- Purpose: the bar on a patrol robot's bumper that takes a tow strap.
- Supports: the flat, open tops of two legs of square steel tube with a 1.5 mm wall, 220 mm apart between centres, each 25.4 mm wide and, as the legs lean back by 17° and are cut level, 26.6 mm deep. The datum is midway between these tops.
- Behind it: a sheet-metal plate that leans outward by 24.5° as it rises. At 11 mm above the datum it lies 13 mm behind the leg centres.
- A strap up to 10 mm thick must pass between bar and plate in the middle.
- Load: 700 N, horizontally outward at mid-span.
- People walk past, so no end may point outward.
- Outdoors, with spray and knocks.
- 120 a year.

A strap wants a round bar, and the pull decides its size: 700 × 0.22 / 4 = 38.5 N m between the legs. Steel tube of 22.2 mm with a 1.5 mm wall has a section modulus of 474 mm³, so it sees 81 MPa. S235 yields at 235 and welds to the legs.

The middle is straight for 140 mm and stands 15 mm ahead of the leg centres. This leaves 14.6 mm to the plate for the strap. On each side the tube turns back by 14° on a 45 mm radius, then runs straight for 56 mm across its leg. The ends therefore point sideways and back, away from people.

The price is a tight spot: the tips clear the plate by little more than 1 mm, so the hoop must be welded in a jig. Two bends of one radius in one plane need a single bending die. The hoop is powder coated with the bumper.

Open ends would let spray in, and the coat doesn't reach the steel inside. So a 3 mm steel disc, 19 mm across, is welded into each end all round and dressed flush, because the plate is so near. It is coated with the bar, and a knock can't loosen it as it could a plastic plug. The last of the weld is closed when the tube has cooled, or hot air from inside would blow a hole in it.

The bar doesn't cover the legs' open tops: behind it a gap of 4 to 9.5 mm would let rain run in. The legs' designer is therefore asked for a 3 mm steel plate, 22 mm square with its corners cut, welded into each top and dressed flush before the hoop goes on. Flush plates leave the bar at the height drawn here.

The model, in FreeCAD:

```python
"""Bumper hoop. x points outward and z up. The origin is at mid-span on the bar's axis, 15.1 mm outward of the brief's datum and 11.1 mm above it."""

import math
import FreeCAD as App
import Part
from FreeCAD import Vector


def sin(degrees):
    return math.sin(math.radians(degrees))


def cos(degrees):
    return math.cos(math.radians(degrees))


def tan(degrees):
    return math.tan(math.radians(degrees))


GUARD_D = 22.225
GUARD_WALL = 1.5
GUARD_BEND_R = 45
HOOP_MIDDLE = 140
HOOP_TURN = 14
HOOP_END = 56
DISC_T = 3


def round_tube(path):
    first_edge = path.Edges[0]
    start = first_edge.valueAt(first_edge.FirstParameter)
    direction = first_edge.tangentAt(first_edge.FirstParameter)
    outside, bore = [
        path.makePipeShell([Part.Wire(Part.makeCircle(radius, start, direction))], True, False)
        for radius in (GUARD_D / 2, GUARD_D / 2 - GUARD_WALL)
    ]
    return outside.cut(bore)


def hoop_corners():
    corner = HOOP_MIDDLE / 2 + GUARD_BEND_R * tan(HOOP_TURN / 2)
    end = HOOP_END + GUARD_BEND_R * tan(HOOP_TURN / 2)
    tip = (-end * sin(HOOP_TURN), corner + end * cos(HOOP_TURN))
    return [Vector(tip[0], -tip[1], 0), Vector(0, -corner, 0), Vector(0, corner, 0), Vector(tip[0], tip[1], 0)]


def bend_point(angle, side):
    return Vector(GUARD_BEND_R * (cos(angle) - 1), side * (HOOP_MIDDLE / 2 + GUARD_BEND_R * sin(angle)), 0)


def hoop_path(corners):
    first_bend = [bend_point(angle, -1) for angle in (HOOP_TURN, HOOP_TURN / 2, 0)]
    last_bend = [bend_point(angle, 1) for angle in (0, HOOP_TURN / 2, HOOP_TURN)]
    curves = [
        Part.LineSegment(corners[0], first_bend[0]),
        Part.Arc(*first_bend),
        Part.LineSegment(first_bend[2], last_bend[0]),
        Part.Arc(*last_bend),
        Part.LineSegment(last_bend[2], corners[3]),
    ]
    return Part.Wire([curve.toShape() for curve in curves])


def end_discs(corners):
    """Discs that close the tube's ends, flush. Each is drawn with its weld, which reaches into the wall."""
    first, second, third, last = corners
    return [
        Part.makeCylinder((GUARD_D - GUARD_WALL) / 2, DISC_T, tip, inward)
        for tip, inward in ((first, second - first), (last, third - last))
    ]


# Takes the tow strap
hoop = round_tube(hoop_path(hoop_corners()))
hoop = hoop.multiFuse(end_discs(hoop_corners())).removeSplitter()

result = hoop
Part.show(result)
```
